- Fixed contact on a plastic core: takes current from a lid socket to a platinum wire, and helps to hold the lid.
- Datum: the core's top face.
- Core: 3.5 thick there, with a 4.4 hole. A polarity ring, 1 thick with a 4.8 hole, lies on top and must be held down.
- Socket: 4.0 bore, mouth 10.5 up, bottom 29.5 up. It must come free after 12 to 14.5 of lift.
- Contact spring, bought: a cage 11.6 long and 3.1 inside, 4.3 across.
- Underneath: the eye of a 0.3 wire, between M3 washers 0.5 thick, with a lock washer (0.8) and nut (2.4). The joint must stay tight even if the plastic creeps, and the pin must not turn with the nut.
- 0.2 A at 200 V; 6 N pull; damp salt air.
- 20,000 a year.

Every feature is round, so the pin is turned from C360 brass bar and nickel plated.

Above a 7.5 mm collar, which holds the ring down, it rises 22 mm. Its tip is then 24 mm above the core and overlaps the socket by 13.5 mm. The shank is 3.9 mm, with a neck of 3.1 mm over 12 mm for the spring.

Below the collar, a 4.45 mm knurl presses into the 4.4 mm hole and stops the pin from turning. It is 4.6 mm long, while ring and core together are 4.5 mm. The nut therefore pulls the washers against a brass shoulder 0.1 mm clear of the plastic, and creep can't loosen the wire. The washer is wider than the hole, so it also stops the pin from being pulled out.

The M3 stud is 5.5 mm long for a stack of 0.5 + 0.3 + 0.5 + 0.8 + 2.4 = 4.5 mm.

The part in CadQuery (millimetres):

```python
"""Pin. z = 0 lies on the collar's top, 2 above the core's top face."""

import cadquery as cq

CAP_T = 3.5
PIN_D = 3.9
PIN_L = 22
NOSE_L = 2
NECK_D = 3.1
NECK_L = 12
COLLAR_D = 7.5
COLLAR_H = 1
STEP_D = 5
STEP_H = 1.5
TIP = 0.7
RING_T = 1
KNURL_D = 4.45
KNURL_L = RING_T + CAP_T + 0.1  # its shoulder takes the nut's force, so that no plastic is clamped
STUD_D = 3
STUD_L = 5.5


def turned(*outline):
    """A solid of revolution about Z from its (radius, z) corners."""
    return cq.Workplane("XZ").polyline(outline).close().revolve(360, (0, 0), (0, 1))


def banana(length, root=0.0):
    """The corners of a 4 mm pin that rises from z = root, with the neck for its spring."""
    r, neck = PIN_D / 2, length - NOSE_L
    return [(r, root), (r, neck - NECK_L), (NECK_D / 2, neck - NECK_L), (NECK_D / 2, neck), (r, neck), (r, length - TIP), (r - TIP, length), (0, length)]


SHOULDER_Z = -COLLAR_H - KNURL_L
STUD_END = SHOULDER_Z - STUD_L

stud, knurl, collar, step = STUD_D / 2, KNURL_D / 2, COLLAR_D / 2, STEP_D / 2

result = turned((0, STUD_END), (stud, STUD_END), (stud, SHOULDER_Z), (knurl, SHOULDER_Z), (knurl, -COLLAR_H), (collar, -COLLAR_H), (collar, 0),
              (step, 0), (step, STEP_H), *banana(PIN_L, STEP_H))
```
